The front wall of a welded, watertight robot body holds two lamps and a camera, and gives a hand access to the inside.

Datum: centre plane (y) and floor (height), mm.

- Side walls 326 apart, with rebates 1.5 deep.
- Lid at height 463: three M4 at y 0 and ±100, 5 behind the outer face.
- Below height 170 the body slopes back at 45° into a 4 mm belly sheet.
- Hatch cover 328 × 102 at height 310: 24 M5, 39.5 round a 226 centre line, over a cord 31 from that line.
- Lamps at y ±89, height 405: nose 41, pane 54 × 3, O-ring 46 × 2. Six M4 on a 67 circle from 30° outside; two M4 on it at 0° and 180° inside.
- Camera at y 0, same height: nose 27, pane 40 × 3, O-ring 32 × 2, circle 52, same angles.
- IP67, knocks from brush and stones.
- 20 a year.

Panes, seals and screws from both sides all need depth, so this is 12 mm 6061-T6 plate, laser-cut and then milled. It welds to its neighbours and is powder coated.

Each pane lies flush in a recess 3 mm deep, over an O-ring groove of 1.6 mm. The lamp holes are 42 mm and the camera's is 28 mm, which leaves 0.5 mm round their noses.

The outside screw holes run 9.8 mm deep with their drill run-out, the inside ones 8.7 mm. Together that is more than the plate, so the inside pair sits between the outside screws.

The hatch is 278 × 52 mm, enough for a flat hand. Sharp edges would cut that hand, so both the outer and the inner edge have a 0.3 mm chamfer, milled before the plate is coated. Below it, two inside pockets of 140 × 84 mm, 9.5 mm deep, take out weight and leave 2.5 mm.

The plate is 329 mm wide, to enter both rebates. Its lower edge is a V: one face carries on the 45° slope and the other takes the belly's edge.

The model, in CadQuery:

```python
"""Bow plate."""

import math
import cadquery as cq

PITCH = {3: 0.5, 4: 0.7, 5: 0.8, 6: 1.0, 8: 1.25, 10: 1.5, 12: 1.75}
TAP_DRILL = {3: 2.5, 4: 3.3, 5: 4.2, 6: 5.0, 8: 6.8, 10: 8.5, 12: 10.2}
TAPPED = {"cover": (5, 8.3), "lid": (4, 8), "bezel": (4, 8.6), "port": (4, 7.5)}
EDGE_BREAK = 0.3  # on cut edges that a hand meets, by chamfer mill
HULL_W = 350
KEEL_Z = 92
HULL_TOP = 463
WALL = 12
CHIN = 78
BELLY_T = 4
IN_Y = HULL_W / 2 - WALL
LIGHTEN_MARGIN = 16
LIGHTEN_CORNER = 9
INNER_RIB_W = 10
END_POCKET_DEPTH = 9.5
REBATE = 1.5
CROSS_Y = IN_Y + REBATE
COVER_SPAN = 226
COVER_ROW = 9
COVER_SCREW_R = 39.5
COVER_PITCH = COVER_SPAN / (COVER_ROW - 1)
HATCH_R = 26
RING_STRETCH = 0.01  # an O-ring in an upright wall is stretched over its groove's inner flank
BOW_COVER_Z = 310
PORT_Z = 405
LAMP_Y = 89
BEZEL_SCREWS = 6
LAMP_PORT = dict(bezel=80, circle=67, bore=46, pane=54, oring=46, hole=42)
CAMERA_PORT = dict(bezel=66, circle=52, bore=30, pane=40, oring=32, hole=28)
PORTS = [(-LAMP_Y, LAMP_PORT), (0, CAMERA_PORT), (LAMP_Y, LAMP_PORT)]
PANE_T = 3
PANE_PLAY = 0.6
PANE_GROOVE = (2.7, 1.6)
LID_SCREW_IN = 5
LID_END_SCREW_Y = (-100, 0, 100)


def circle_of(diameter, count, start=0):
    return [(diameter / 2 * math.cos(a), diameter / 2 * math.sin(a)) for a in (math.radians(start + 360 * k / count) for k in range(count))]


def cover_screws(x=0, y=0):
    """Two rows, and three screws round each end."""
    rows = [(COVER_PITCH * k - COVER_SPAN / 2, s * COVER_SCREW_R) for s in (-1, 1) for k in range(COVER_ROW)]
    ends = [(s * (COVER_SPAN / 2 + COVER_SCREW_R * math.cos(a)), COVER_SCREW_R * math.sin(a)) for s in (-1, 1) for a in (-math.pi / 4, 0, math.pi / 4)]
    return [(x + u, y + v) for u, v in rows + ends]


def bezel_screws(port, y=0, z=0):
    return [(y + u, z + v) for u, v in circle_of(port["circle"], BEZEL_SCREWS, 30)]


def port_fixings(port, y=0, z=0):
    """The two screws that hold a lamp or the camera behind its port."""
    return [(y + u, z + v) for u, v in circle_of(port["circle"], 2)]


def spots(points, z):
    return cq.Workplane("XY", origin=(0, 0, z)).pushPoints(points)


def core_depth(d, depth):
    """How deep the tap drill goes for a blind thread."""
    return depth + 1.5 * PITCH[d] + 0.1


def drill(part, places, d, depth, up=1):
    """Holes against the workplane's normal, or along it with up=-1."""
    return part.cut(places.circle(d / 2).extrude(-up * depth))


def tap(part, places, d, depth, up=1):
    """Blind threads, with the tap drill's run-out under them."""
    part = drill(part, places, d, depth, up)
    return drill(part, places, TAP_DRILL[d], core_depth(d, depth), up)


def wall_groove(bore, width, depth, at, top):
    """For an O-ring that must stay in an upright wall."""
    inner = round(bore * (1 + RING_STRETCH), 1)
    return spots([at], top).circle(inner / 2 + width).extrude(-depth).cut(spots([at], top).circle(inner / 2).extrude(-depth))


END_BEVEL_IN = BELLY_T / math.sqrt(2)
END_BEVEL_OUT = WALL - END_BEVEL_IN
END_FOOT = KEEL_Z + CHIN - END_BEVEL_OUT


def end_plate():
    """x across, y the height above the floor, z outward from the inner face."""
    plate = (
        cq.Workplane("YZ")
        .polyline([(END_FOOT, END_BEVEL_IN), (END_FOOT + END_BEVEL_IN, 0), (HULL_TOP, 0), (HULL_TOP, WALL), (KEEL_Z + CHIN, WALL)])
        .close()
        .extrude(CROSS_Y, both=True)
    )
    lid_screws = cq.Workplane("XZ", origin=(0, HULL_TOP, 0)).pushPoints([(y, WALL - LID_SCREW_IN) for y in LID_END_SCREW_Y])
    return tap(plate, lid_screws, *TAPPED["lid"], up=-1)


def end_pockets(rows):
    """Lightening pockets in two columns, between the given heights"""
    width = IN_Y - LIGHTEN_MARGIN / 2 - INNER_RIB_W * 1.5
    pockets = cq.Workplane("XY")
    for low, high in rows:
        pockets = pockets.add(
            cq.Workplane("XY")
            .pushPoints([(s * (width / 2 + INNER_RIB_W * 1.5), (low + high) / 2) for s in (-1, 1)])
            .rect(width, high - low)
            .extrude(END_POCKET_DEPTH)
            .edges("|Z")
            .fillet(LIGHTEN_CORNER)
        )
    return pockets.combine()


BOW_POCKETS = [(178, 262)]

plate = end_plate().cut(
    spots([(0, BOW_COVER_Z)], 0).slot2D(COVER_SPAN + 2 * HATCH_R, 2 * HATCH_R).extrude(WALL)
)
# Both edges of the hatch
plate = (
    plate.faces("|Z")
    .edges(
        cq.selectors.BoxSelector(
            (-COVER_SPAN / 2 - HATCH_R - 1, BOW_COVER_Z - HATCH_R - 1, -1),
            (COVER_SPAN / 2 + HATCH_R + 1, BOW_COVER_Z + HATCH_R + 1, WALL + 1),
        )
    )
    .chamfer(EDGE_BREAK)
)
plate = plate.cut(end_pockets(BOW_POCKETS))
plate = tap(plate, spots(cover_screws(0, BOW_COVER_Z), WALL), *TAPPED["cover"])
for y, port in PORTS:
    plate = drill(plate, spots([(y, PORT_Z)], WALL), port["hole"], WALL)
    plate = drill(plate, spots([(y, PORT_Z)], WALL), port["pane"] + PANE_PLAY, PANE_T)
    plate = plate.cut(wall_groove(port["oring"], *PANE_GROOVE, (y, PORT_Z), WALL - PANE_T))
    plate = tap(plate, spots(bezel_screws(port, y, PORT_Z), WALL), *TAPPED["bezel"])
    plate = tap(plate, spots(port_fixings(port, y, PORT_Z), 0), *TAPPED["port"], up=-1)

result = plate
```
